Design the sheet for a servo rotor's core; 93 of them make a stack 46.5 mm long. The core carries the magnets' flux and sets their spacing.

Datum: the shaft axis.

- Shaft: ground seat, 24.03 mm. The finished stack goes on in one piece and passes on 8.4 N m peak torque.
- Magnets: ten arcs of 32°, inner radius 17.52 mm, outer radius 20.75 mm, glued on. Their pitch must be even.
- End plate: lies against the stack's front and has five 2 mm holes on a 15.2 mm radius, 72° apart, the first in line with a magnet's middle.
- The stack must hold together, with every sheet clocked to the next, before it meets the shaft.
- Up to 6000 r/min; low inertia matters.
- 2,790,000 a year.

The magnets turn with this core, so its flux is nearly steady and the 0.5 mm sheet can be the plainer grade M400-50A.

The outside is 35 mm, which leaves 0.02 mm for glue under the magnets. Ten ribs, 1 mm wide and 1 mm high, stand between them. Each magnet has about 0.1 mm to the rib on either side, so the ribs set the pitch without a gluing jig.

Five half-shears, 1.6 mm across and 0.25 mm high, lock each sheet to the next in the die and line up the ribs. Those on the end sheet fall into the end plate's holes.

The bore is 24 mm, 0.03 under the shaft's seat. It is punched and then shaved in the same stroke as the outline, so both run true and the whole stack presses on evenly.

The part in build123d (millimetres):

```python
"""Rotor lamination."""

import math
from build123d import *

CORE_SEAT_D = 24
POLES = 10
ROTOR_SHEET = 0.5
LOCKS = 5
LOCK_R = 15.2
LOCK_D = 1.6
LOCK_H = 0.25
CORE_D = 35
RIB_W = 1
RIB_H = 1
BELOW = (Align.CENTER, Align.CENTER, Align.MIN)


def turned(point, degrees):
    c, s = math.cos(math.radians(degrees)), math.sin(math.radians(degrees))
    return point[0] * c - point[1] * s, point[0] * s + point[1] * c


LOCK_PLACES = [turned((LOCK_R, 0), 360 / LOCKS * k) for k in range(LOCKS)]


def rotor_outline():
    with BuildSketch() as s:
        Circle(CORE_D / 2)
        with PolarLocations(CORE_D / 2, POLES, 180 / POLES):
            RectangleRounded(2 * RIB_H, RIB_W, 0.3)  # ribs set the magnets' pitch
    return s.sketch


with BuildPart() as p:
    with BuildSketch():
        add(rotor_outline())
        Circle(CORE_SEAT_D / 2, mode=Mode.SUBTRACT)
    extrude(amount=ROTOR_SHEET)
    with Locations(*LOCK_PLACES):
        Cylinder(LOCK_D / 2, LOCK_H, align=BELOW, mode=Mode.SUBTRACT)
    with Locations(*[(x, y, ROTOR_SHEET) for x, y in LOCK_PLACES]):
        Cylinder(LOCK_D / 2, LOCK_H, align=BELOW)

result = p.part
```
